- Sprung catch that holds a 175 g circuit breaker on a TH 35 rail: it snaps on by itself, is released by screwdriver, and keeps the breaker from sliding along the rail.
- Datum: rail centre line and the rail's front face; distances down and to the rear, in mm.
- Rail's lower lip: edge 17.5 down, 1.0 thick. The case hangs on the upper lip with 0.2 of play, so in use case and slider sit 0.2 lower on the rail than these figures.
- The case guides the slider up and down in a channel 7.6 wide. Openings: 0.5 to 4.1 to the rear at 17 to 20 down; 1.6 to 4.1 at 38 to 41 down. Between them the case's back wall stands 4.0 to the rear. A wall at 19.5 down stops it at rest; it may travel 2.4.
- Spring: outside 2.6, inside 1.8, axis 1.1 to the rear, standing on the case at 32 down and pushing up at 22 down; 4.3 N at rest, 9.5 N at full travel.
- Case ends 44 down. A 1.2 thick blade comes from the front, 47.5 to 60 down. Nothing beyond 5.5 to the rear.
- 200,000 a year.

Acetal slides well on other plastics and on steel without grease, and at this volume it is injection moulded. The part is one profile, 7.3 mm wide and parted in the middle, so it needs no side cores.

At rest the nose reaches 15.4 mm below the centre line, 2.1 mm behind the lip. After 2.4 mm of travel it clears the lip by 0.3 mm. Its rear corner is bevelled at about 45°, so that the rail pushes it down as the breaker is pressed on.

Under the nose a 20° wedge closes the slot from 1.2 to 0.65 mm. It is meant to jam behind the 1 mm lip, but as drawn it hardly does: the lip pushes the slider back 0.15 mm onto the case's wall, and the case hangs 0.2 mm low, which leaves the slot 0.98 mm wide at the lip's edge. A bite of 0.02 mm is less than the moulding tolerance, so the breaker may slide along the rail. Before the part is made, the wedge must move up by 0.5 mm, to run from 17.3 to 15.8 mm down. The lip then stops the slider about 0.5 mm short of its rest, where the spring keeps it jammed with 5.5 N and the nose covers about 1.4 mm of the lip.

A small cone centres the spring, with a thin stem running past it. The tail below the case has a slot 1.8 mm high for the blade.

CAD program (build123d, mm):

```python
"""Rail slider, lying on its side: X to the rear from the rail's front face, Y up from its centre line (distances down are negative), Z across."""

from build123d import *

SEAM = 3.8
RAIL = 17.7
RAIL_SLOT = 1.2
SLIDER_TRAVEL = 2.4
DRAFT = 0.6
PLAY = 0.1
SLIDER_SEAT = Vector(1.1, -32)
SLIDER_SPRING = 0.4, 2.6, 11, 12, 10


def outline(*corners):
    """A polygon; a third number rounds that corner."""
    with BuildSketch() as sketch:
        Polygon(*[tuple(c)[:2] for c in corners], align=None)
        for x, y, radius in (c for c in corners if isinstance(c, tuple) and len(c) == 3):
            fillet(sketch.vertices().sort_by_distance((x, y))[0], radius)
    return sketch.sketch


def prism(sketch, z0, z1, taper=0):
    """A sketch extruded from z0 to z1; with a taper it narrows on the way."""
    solid = Solid.extrude(Pos(Z=z0) * sketch.face(), (0, 0, z1 - z0))
    return solid.draft(solid.faces().filter_by(Plane.XY, reverse=True), Plane((0, 0, z0), z_dir=(0, 0, z1 - z0)), taper) if taper else solid


def slab(sketch, z0, z1, taper=0, mode=Mode.ADD):
    add(prism(sketch, z0, z1, taper), mode=mode)


seat, step, tip = SLIDER_SEAT.Y + SLIDER_SPRING[4], SLIDER_SEAT.Y - 1.5, SLIDER_TRAVEL - RAIL - PLAY
profile = outline((0.65, -19.5), (0.65, -17.8), (RAIL_SLOT, -16.3),  # the spring drives this wedge behind the rail's lip, so that the breaker stays put
                  (RAIL_SLOT, tip), (1.7, tip), (3.85, tip - 2.3), (3.85, -46),  # catch with its lead-in
                  (5.4, -46), (5.4, -52), (1.8, -52), (1.8, -50), (3.4, -50), (3.4, -48.2), (1.8, -48.2),  # slot for a screwdriver
                  (1.8, step), (2.5, step), (2.5, seat), (-0.3, seat), (-0.3, -19.5))
with BuildPart() as part:
    for side in (1, -1):
        slab(profile, 0, side * (SEAM - 0.15), DRAFT)
    with Locations((SLIDER_SEAT.X, seat - 1)):
        Cone(0.8, 0.6, 2.2, rotation=(90, 0, 0))

result = part.part
```
